Background: in a table strapping machine, the sealing head stands on a deck of 2 mm steel that is flat for 430 mm from front to back. The deck alone is too soft, so a member under each side of the head must stiffen it.

Requirements, measured from the head's centre:
- The head is held by four M6 bolts, put in from below, at 66 mm to left and right and 35 mm to front and rear. Each member takes the two on its side.
- The table can rest a 100 kg carton on the head. With the head's own weight, allow 1,200 N down, shared by two members.
- The reel brake's arm, 5 mm thick, swings up and stops against the left member, 57 mm left of centre and 16 to 21 mm behind it. It needs a flat stop for up to 1,300 N.
- Under the deck, the cabinet's 45 mm posts stand with their middles 182.5 mm to front and rear, which leaves 320 mm between them. A 40 mm rail joins the rear posts, its front face 165 mm behind the centre. The member must end short of the rail.
- Dry indoor use.
- 2,000 a year.

Taken as a beam over the deck's 430 mm, each member is bent by the carton with 300 N x 180 mm = 54 Nm. The brake arm is worse: 1,300 N x 430 mm / 4 = 140 Nm.

A 30 x 30 x 3 mm mild steel angle does this with no folding: it is sawn, drilled, and welded under the deck. Its section modulus is about 680 mm³, so the stress is about 205 MPa even without help from the deck, within S235's 235 MPa. A flat strip would add little stiffness.

The flat flange lies against the deck and points toward the head. Its two 7 mm holes are 70 mm apart and 16 mm from the heel, which leaves room for a washer and a key beside the upright flange. The same flange gives the brake arm its flat stop. At 300 mm long, the angle leaves only the last 65 mm at each end, where bending is least, to the deck. The carton still bends it there with 300 N x 65 mm = 19.5 Nm per member. At 235 MPa that takes about 125 mm of the 2 mm deck's width, or 250 mm for both members, and the deck is 806 mm wide. The brake arm's pivot hangs from the same deck, 45 mm to the left of the stop, and pulls down while the stop is pushed up, so the ends feel only the difference.

The part in FreeCAD (millimetres):

```python
"""Cross member. Angle under the deck, carrying the head.

The origin is the heel's outer corner at mid-length, against the deck and 82 mm to the side of the head's centre.
x points toward the head, y down, and z along the member.
"""

import FreeCAD as App
import Part
from FreeCAD import Vector

PLATE_T = 3
ANGLE = 30
ANGLE_HOLE = 16
POST = 45
POST_Y = 182.5
INNER_Y = POST_Y - POST / 2
CORNERS = [(-1, -1), (1, -1), (1, 1), (-1, 1)]
BOLT_X = 66
BASE_BOLTS = [(s * BOLT_X, t * 35) for s, t in CORNERS]


def angle_bar(length):
    points = [(0, 0), (ANGLE, 0), (ANGLE, PLATE_T), (PLATE_T, PLATE_T), (PLATE_T, ANGLE), (0, ANGLE), (0, 0)]
    profile = Part.makePolygon([Vector(x, y, -length / 2) for x, y in points])
    return Part.Face(profile).extrude(Vector(0, 0, length))


holes = [
    Part.makeCylinder(7 / 2, 2 * ANGLE, Vector(ANGLE_HOLE, -ANGLE, z), Vector(0, 1, 0))
    for _, z in BASE_BOLTS[1:3]
]

member = angle_bar(2 * INNER_Y - 20).cut(holes)

result = member
Part.show(result)
```
